- Ten keys of a toy's remote: four for driving, held down for long spells, and six pressed now and then.
- Datum: a point on the board's top; x to the right, y up.
- The case has round openings of 13.7 mm at (-38, -5.5), (-41, -23), (30, -12) and (46.5, -8), and six of 11.1 × 7.3 mm at x = 0 and ±15.2, y = -17 and -27. Round the openings its face is 5.2 mm above the board, or 4.9 mm at the four large ones.
- Each key closes bare pads on the board with a bought carbon pill, 3.5 mm across and 0.5 mm thick.
- Posts in the case end 0.75 mm above the board at (-27, -22), (27, -26), (-26, -2) and (39, -21).
- A second keypad begins at y = -12 between x = ±20, and at y = 3.7 beside that.
- Children's thumbs, sweat and crumbs.
- 20,000 a year.

Ten separate switches and caps would mean twenty things to place. One silicone mat, pressed onto the pills in its mould, is return spring, seal and key in one.

The mat is 1 mm thick, and the posts squeeze it by 0.25 mm to hold it. Each key clears its opening by 0.25 mm all round and stands at least 2.4 mm above the case round it. It travels 1.4 mm, so it is still proud when pressed.

Under each key a conical web, 0.5 mm thick, snaps over and springs back. On the drive keys it flares by 2 mm, which makes it softer for long holding: an estimated 1.3 N, to be tested. The small keys flare by only 1.2 mm. Their rows are 10 mm apart, and 6.8 + 2 × 2 mm would overlap. They press harder, which matters less there.

Channels 0.3 mm deep let the air out from under the keys. A shallow dimple marks each drive key for the thumb.

The part in CadQuery (millimetres):

```python
"""Orange keypad."""

import math
import cadquery as cq

BOARD_THICK = 1.6
REMOTE_FRONT = 10
DRIVE_KEYS, DRIVE_KEY_D = [(-38, 52.5), (-41, 35), (30, 46), (46.5, 50)], 13.2
FUNCTION_KEYS, FUNCTION_KEY = [(x, y) for x in (-15.2, 0, 15.2) for y in (31, 41)], (10.6, 6.8, 2.5)
PAD_Y = 58
KEY_PROUD = 2
KEY_DIMPLE = (4, 0.3)
REMOTE_BOARD_Z, MAT_THICK, PILL, PILL_THICK, KEY_TRAVEL = 2.8, 1, 3.5, 0.5, 1.4
DOME_HEIGHT, DOME_WALL, DRIVE_FLARE, DOME_FLARE = 1.4, 0.5, 2, 1.2
VENT_WIDTH, VENT_DEPTH = 1.2, 0.3
MAT_Z = REMOTE_BOARD_Z + BOARD_THICK

MAT_OUTLINE = [(-50.5, 25.5), (50.5, 25.5), (55.6, 44), (55.6, 52), (52.5, 61.5), (20.2, 61.5), (20.2, 45.8), (-20.2, 45.8), (-20.2, 61.5), (-50.5, 61.5)]


def mat_keys():
    """The keys from the brief's datum, which lies PAD_Y above the zero of the lists."""
    keys = [(at, DRIVE_KEY_D, DRIVE_FLARE) for at in DRIVE_KEYS] + [(at, FUNCTION_KEY, DOME_FLARE) for at in FUNCTION_KEYS]
    return [((x, y - PAD_Y), shape, flare) for (x, y), shape, flare in keys]


def key_face(at, shape, more, z):
    """The outline of a key, grown by more, ready to extrude from z."""
    if isinstance(shape, tuple):
        width, height, radius = shape
        face = cq.Sketch().rect(width + 2 * more, height + 2 * more).vertices().fillet(radius + more).reset()
    else:
        face = cq.Sketch().circle(shape / 2 + more)
    return cq.Workplane("XY", origin=(*at, z)).placeSketch(face)


def dome(at, shape, more, flare):
    """Straight through the mat, then drawn in at the slope of the web."""
    slope = math.degrees(math.atan2(flare, DOME_HEIGHT))
    web = key_face(at, shape, more, MAT_THICK).extrude(DOME_HEIGHT, taper=slope)
    return key_face(at, shape, more, 0).extrude(MAT_THICK).union(web)


dome_top, top = MAT_THICK + DOME_HEIGHT, REMOTE_FRONT + KEY_PROUD - MAT_Z
edge = min(y for _, y in MAT_OUTLINE) - PAD_Y

mat = cq.Workplane("XY", origin=(0, -PAD_Y, 0)).polyline(MAT_OUTLINE).close().extrude(MAT_THICK)
for at, shape, flare in mat_keys():
    mat = mat.union(dome(at, shape, flare, flare))
    mat = mat.union(key_face(at, shape, 0, dome_top).extrude(top - dome_top))
mat = mat.faces(">Z").edges().fillet(0.6)

# The hollow under each key, and the channel that lets its air out to the mat's edge
for at, shape, flare in mat_keys():
    across = DOME_WALL * math.hypot(flare, DOME_HEIGHT) / DOME_HEIGHT
    length = at[1] - edge + 1
    vent = cq.Workplane("XY", origin=(at[0], at[1] - length / 2, 0)).box(VENT_WIDTH, length, VENT_DEPTH, centered=(True, True, False))
    mat = mat.cut(dome(at, shape, flare - across, flare)).cut(vent)

for at, shape, _ in mat_keys():
    # the stem that carries the pill
    stem = cq.Workplane("XY", origin=(*at, dome_top)).circle(PILL / 2).extrude(-(dome_top - KEY_TRAVEL - PILL_THICK))
    mat = mat.union(stem)
    if shape == DRIVE_KEY_D:
        dimple = cq.Solid.makeCone(KEY_DIMPLE[0] / 4, KEY_DIMPLE[0] / 2, KEY_DIMPLE[1], pnt=cq.Vector(*at, top - KEY_DIMPLE[1]))
        mat = mat.cut(cq.Workplane(obj=dimple))

result = mat
```
